Two of these go into every pipe cutter, so the shop needs 100,000 a year. One hinges the lever on the body, the other carries the drive pawl in the lever.

Positions are along the axis, from the middle plane:
- The lever's walls lie between 8.0 and 9.5 mm on each side, with 5.5 mm holes. They load either pin with up to 3.0 kN.
- The drive pawl's two legs lie between 5.65 and 7.65 mm, with 5.6 mm eyes. They press with 3.0 kN in all.
- At the hinge, body ears with 5.5 mm holes fill 1.7 to 7.65 mm on each side, and a holding pawl 3 mm thick, with a 5.6 mm eye, presses on the middle with up to 3.3 kN.
- Pawls and lever rock on it, greased, in dust.
- It is pushed in from one side, stays in by itself, and can be taken out for repair.
- It may stand out by up to 4 mm at either end.

Both places have the same holes and width, so one pin serves both.

The shank is 5.4 mm, for 0.1 mm of play in the lever. In the pawl's place, each leg presses 1.5 kN at 6.65 mm from the middle, and the wall carries it at 8.75 mm. Bending is 1500 × 2.1/15.5 = 203 MPa. At the hinge, double shear is 1650/22.9 = 72 MPa. Bending is higher there: each half of the holding pawl presses 1.65 kN at 0.75 mm from the middle, and an ear that bears evenly carries it at 4.68 mm, so it is 1650 × 3.93/15.5 = 418 MPa. The steel chosen here, once hardened, yields only above 1000 MPa. Strength is ample, so wear decides: alloy steel 42CrMo4, hardened to 50 HRC, ground on the shank and blackened.

A head 8 mm across and 1.5 mm high stops it on one side. On the other, a 4 mm groove takes a standard E-clip, which comes off with a screwdriver. The groove starts 0.5 mm outside the lever's wall, so the lever is not pinched.

Head and groove are formed without cutting, by cold heading and rolling. The end is thinner, 5 mm and rounded, to find its way through the holes.

The model, in CadQuery:

```python
"""Pin, along z from the underside of its head, which lies 9.5 mm from the middle plane."""

import cadquery as cq

LEVER_W = 19
PIN_HOLE, PIN_PLAY, PIN_HEAD_D, PIN_HEAD_H, PIN_GRIP, PIN_L = 5.5, 0.1, 8, 1.5, 19.5, 22
PIN_TIP_D = 5
GROOVE_D = 4
GROOVE_W = 0.75

r, tip, groove = (PIN_HOLE - PIN_PLAY) / 2, PIN_TIP_D / 2, GROOVE_D / 2
head = PIN_HEAD_D / 2

pin = (
    cq.Workplane("XZ")
    .moveTo(0, -PIN_HEAD_H)
    .lineTo(head - 0.6, -PIN_HEAD_H)
    .tangentArcPoint((head, -PIN_HEAD_H + 0.6), relative=False)
    .lineTo(head, -0.2)
    .tangentArcPoint((head - 0.2, 0), relative=False)
    .lineTo(r, 0)
    .lineTo(r, LEVER_W)
    .lineTo(tip, PIN_GRIP)
    .lineTo(groove, PIN_GRIP)
    .lineTo(groove, PIN_GRIP + GROOVE_W)
    .lineTo(tip, PIN_GRIP + GROOVE_W)
    .lineTo(tip, PIN_L - 1)
    .tangentArcPoint((tip - 1, PIN_L), relative=False)
    .lineTo(0, PIN_L)
    .close()
    .revolve(360, (0, 0, 0), (0, 1, 0))
)

result = pin
```
